The upper arm of a robot is a tube, 125 mm outside, bored to 120.5 mm for 31 mm at its end; this piece joins it to the elbow, and must let the elbow be taken off with the screws left in their threads. With z = 0 on the elbow's seat, the tube's end face lies at z = 17, and two 6 mm cross pins enter at z = 26 and 38, on the side opposite the locating screw. The elbow's socket is 119 mm wide and 7.5 mm deep, with ten M5 hexagon screws on a 105 mm circle, 10 mm washers and heads 4.5 mm high with them, and an M2.5 locating screw at z = 2. A rubber-covered seam needs a round seat, 119 mm across, up to z = 15, and a 125 mm shoulder there for the rubber to seal on. Bending reaches about 280 N m in a hard stop, wires pass through the middle, and the yearly number is 1,500.

Everything here is round about one axis, so at 1,500 a year I turn it from heavy 6061 tube and mill only the keyholes, the locating screw's notch and the pin holes.

The disc that enters the socket is 118.94 mm across and 8.5 mm thick. Ten keyholes pass the washers through 11 mm holes and hold them at 5.5 mm slots after a 10° twist. Behind the disc a groove 5 mm wide gives the 4.5 mm heads and a spanner their room.

The groove's floor, 90 mm across over a 76 mm bore, is the narrowest section. 280 N m over 35,200 mm³ gives 8 MPa, so it is ample.

Toward the tube, a 120.35 mm spigot 30 mm long leaves 0.15 mm for glue. Its wall is 5 mm, enough to hold the pins, which are tight in 5.98 mm holes. Inside, a 45° cone joins the two bores and saves mass.

The part in OpenSCAD (millimetres):

```openscad
// Elbow tube end.

$fn = 96;
eps = 0.01;

LEAD_IN = 0.5;
PLAY = 0.06;
BOND = 0.15;
EDGE_BREAK = 0.3;  // on cut edges that a hand meets
DOWEL_GRIP = 0.02;
COUPLING_ANGLES = [for (a = [0:30:330]) if (a % 180 != 0) a];
KEYHOLE_TWIST = 10;
LOCATING_M = 2.5;
NOTCH_DEPTH = 3.5;

// J3.
neck_d = 125;
band_w = 7.5;
flange_d = 119;
flange_t = 8.5;
sunk = 7.5;
proud = 1.5;
locating_z = 2;
coupling_pcd = 105;
coupling_clear = 5.5;  // M5
keyhole_d = 11;

UPPER_TUBE_D = 125;
SEAT_WALL = 2.25;
SPIGOT_L = 30;
SPIGOT_WALL = 5;
LINK_PIN_D = 6;
LINK_PINS = [9, 21];
ELBOW_COLLAR = 2;

z_nose = sunk + band_w;
z_bearing = z_nose - proud;
end_length = z_nose + ELBOW_COLLAR;
notch_length = locating_z + 2;

seat_d = UPPER_TUBE_D - 2 * SEAT_WALL;
spigot_d = seat_d - BOND;

// Radii of a tube end: floor of the spanner gap, bore under it, bore of the spigot.
neck = coupling_pcd / 2 - keyhole_d / 2 - 2;
bore = neck - 7;
wide = spigot_d / 2 - SPIGOT_WALL;

function toward(p, q, d) = p + d * (q - p) / norm(q - p);
function rz(corner) = [corner[0], corner[1]];

// An outline of (r, z) from corners (r, z) and chamfered corners (r, z, chamfer).
function broken(corners) = let (n = len(corners)) [
    for (i = [0:n - 1])
        let (
            here = rz(corners[i]),
            before = rz(corners[(i + n - 1) % n]),
            after = rz(corners[(i + 1) % n])
        )
        each len(corners[i]) > 2
            ? [for (p = [before, after]) toward(here, p, corners[i][2])]
            : [here]
];

// The screws stand at the narrow ends; the locating screw enters the notch at +x.
module keyhole() {
    r = coupling_pcd / 2;
    step = KEYHOLE_TWIST / 5;
    for (i = [0:4])
        hull()
            for (a = [i * step, (i + 1) * step])
                rotate(a) translate([r, 0]) circle(d = coupling_clear);
    rotate(KEYHOLE_TWIST) translate([r, 0]) circle(d = keyhole_d);
}

module keyholes() {
    translate([0, 0, -eps])
        linear_extrude(flange_t + 2 * eps)
            for (a = COUPLING_ANGLES)
                rotate(a) keyhole();

    notch_w = LOCATING_M + 0.1;
    translate([flange_d / 2, 0, -eps])
        linear_extrude(notch_length + eps)
            hull()
                for (side = [-1, 1])
                    translate([side * (NOTCH_DEPTH - notch_w / 2), 0])
                        circle(d = notch_w);
}

// Through one wall, at the back of the arm (-x), with a lead-in.
module pin_holes(d, outside_d, heights) {
    for (z = heights)
        translate([-(outside_d / 2 - LEAD_IN), 0, z])
            rotate([0, -90, 0]) {
                translate([0, 0, -outside_d / 2])
                    cylinder(d = d, h = outside_d / 2 + eps);
                cylinder(r1 = d / 2, r2 = d / 2 + 2 * LEAD_IN, h = 2 * LEAD_IN);
            }
}

module tube_end() {
    r = (flange_d - PLAY) / 2;
    spigot = spigot_d / 2;
    top = end_length;
    rotate_extrude($fn = 288)
        polygon(broken([
            [bore, 0, LEAD_IN],
            [r, 0, LEAD_IN],
            [r, flange_t, EDGE_BREAK],
            [neck, flange_t],
            [neck, z_bearing],
            [r, z_bearing, EDGE_BREAK],
            [r, z_nose],
            [neck_d / 2, z_nose, EDGE_BREAK],
            [neck_d / 2, top],
            [spigot, top],
            [spigot, top + SPIGOT_L, 1],
            [wide, top + SPIGOT_L, LEAD_IN],
            [wide, z_nose + 3 + wide - bore],
            [bore, z_nose + 3]
        ]));
}

difference() {
    tube_end();
    keyholes();
    translate([0, 0, end_length])
        pin_holes(LINK_PIN_D - DOWEL_GRIP, spigot_d, LINK_PINS);
}
```
